Holds the motor that lifts the left end of a printer's beam through a vertical lead screw.

- Datum: the screw's axis, at the motor's upper face. "Outboard" is to the machine's left.
- Motor: 42.3 mm square, 48 mm long, hanging below the datum. Pilot 22 mm; M3 threads 4.5 mm deep on a 31 mm square.
- Upright: rear face 24 mm in front of the axis, with vertical 6 mm slots 6.5 mm inboard and 13.5 mm outboard.
- Base member: aluminium, top face 64.5 mm below the datum, outer face 23.5 mm outboard, 20 mm wide, edges rounded 1 mm.
- A 19 mm coupling turns on the axis from 6 mm up. The upright is free to 40 mm up.
- Load: when the motor stalls, the lead screw pushes it down along the axis with 520 N.
- Needed: 300 a year.

A plate screwed only to the upright would hang the whole 520 N on friction in two slots. This mount also stands on the base member. It is one piece of 1.5 mm DC01 steel, laser-cut with two bends and powder-coated.

The plate is 47 x 45 mm, with a 22.4 mm hole for the pilot and four 3.4 mm holes. From its outboard edge a skirt runs 66 mm down to the base member. If the skirt took all the load, its stress would be 520 / (44 × 1.5) = 8 N/mm². The member's rounded edge leaves it 0.5 mm of flat to stand on, where the pressure would be 520 / (44 × 0.5) = 24 N/mm², which aluminium bears easily. Its inner face clears the motor by 0.85 mm.

The bend above that face has an inside radius of 0.8 mm, pressed home with a punch of that radius. With 1.5 mm, as at the lug, the motor's upper edge would meet the bend 0.15 mm before the motor's face seats on the plate. With 0.8 mm the bend begins 0.05 mm outboard of that edge. If the motor sits outboard by the 0.2 mm that its pilot allows, the edge meets the bend only 0.01 mm early.

From the front edge a lug rises to 21 mm, with two 4.5 mm holes on the slots. The skirt reaches 21 mm behind the axis, so a line from its rear end to the inboard screw passes within 8 mm of the load. That keeps the bending in the plate small.

The model, in FreeCAD:

```python
"""Left Z motor mount."""

import FreeCAD as App
import Part
from FreeCAD import Vector

UP = Vector(0, 0, 1)
DOWN = Vector(0, 0, -1)
LEFT = Vector(-1, 0, 0)
REAR = Vector(0, 1, 0)
SIDES = (1, -1)
CLEAR = {3: 3.4, 4: 4.5, 5: 5.5}
CELL = 20
BASE_X = 300
BASE_TOP = 80
POST_X = BASE_X - CELL
Z_SCREW_X = 276.5
Z_SCREW_Y = 34
Z_MOTOR_Z, Z_MOUNT_T, Z_MOUNT_BOLT = 144.5, 1.5, 13
NEMA17 = 31


def square(pitch):
    return [Vector(a * pitch / 2, b * pitch / 2, 0) for a in SIDES for b in SIDES]


def rods(points, way, d, length):
    return [Part.makeCylinder(d / 2, length, p, way) for p in points]


def slab(corners, thickness):
    return Part.Face(Part.makePolygon([*corners, corners[0]])).extrude(thickness)


def flange(sheet, a, b, inward, along, leg, t, trim=(0, 0), ends=None, r=None):
    """A square edge flange on the outer mould line a-b of a sheet of thickness t.

    inward lies in the sheet and along in the new leg, both away from the line. leg is its outside length.
    trim is the relief at each end of the bend, and ends is how far the leg itself stops short of a and b.
    """
    r = r or t
    run = (b - a).normalize()
    setback = r + t
    start, end = a + run * trim[0], b - run * trim[1]
    reliefs = []
    for p, q, depth in ((a, b, setback), (a, start, setback + 0.6 * t), (end, b, setback + 0.6 * t)):
        if (q - p).Length > 0.01:
            reliefs.append(slab([p - inward * t, q - inward * t, q + inward * depth, p + inward * depth], along * t))
    sheet = sheet.cut(reliefs)

    centre, middle = start + (inward + along) * setback, (inward + along).normalize()
    inner, outer = ([centre - n * radius for n in (along, middle, inward)] for radius in (r, r + t))
    profile = Part.Wire([
        Part.Arc(*inner).toShape(),
        Part.LineSegment(inner[2], outer[2]).toShape(),
        Part.Arc(*reversed(outer)).toShape(),
        Part.LineSegment(outer[0], inner[0]).toShape(),
    ])
    bend = Part.Face(profile).extrude(end - start)

    p, q = (a + run * ends[0], b - run * ends[1]) if ends else (start, end)
    plate = slab([p + along * setback, q + along * setback, q + along * leg, p + along * leg], inward * t)
    return sheet.multiFuse([bend, plate]).removeSplitter()


def make_z_motor_mount():
    """Zero in the motor's face. Its outer skirt stands on the side member."""
    t, x, front = Z_MOUNT_T, BASE_X - Z_SCREW_X, CELL / 2 - Z_SCREW_Y
    part = Part.makeBox(2 * x, 21 - front, t, Vector(-x, front, 0))
    part = part.cut([Part.makeCylinder(11.2, t), *rods(square(NEMA17), UP, CLEAR[3], t)])
    part = flange(part, Vector(-x, front, 0), Vector(x, front, 0), REAR, UP, 21, t, trim=(9, 4))
    part = flange(part, Vector(x, front, t), Vector(x, 21, t), LEFT, DOWN, Z_MOTOR_Z + t - BASE_TOP, t,
                  trim=(4, 0), ends=(1, 0), r=0.8)  # clears the motor's upper edge
    bolts = [Vector(POST_X - Z_SCREW_X + s * CELL / 2, front, Z_MOUNT_BOLT) for s in SIDES]
    return part.cut(rods(bolts, REAR, CLEAR[4], t))


right = make_z_motor_mount()

result = right.mirror(Vector(0, 0, 0), Vector(1, 0, 0))
Part.show(result)
```
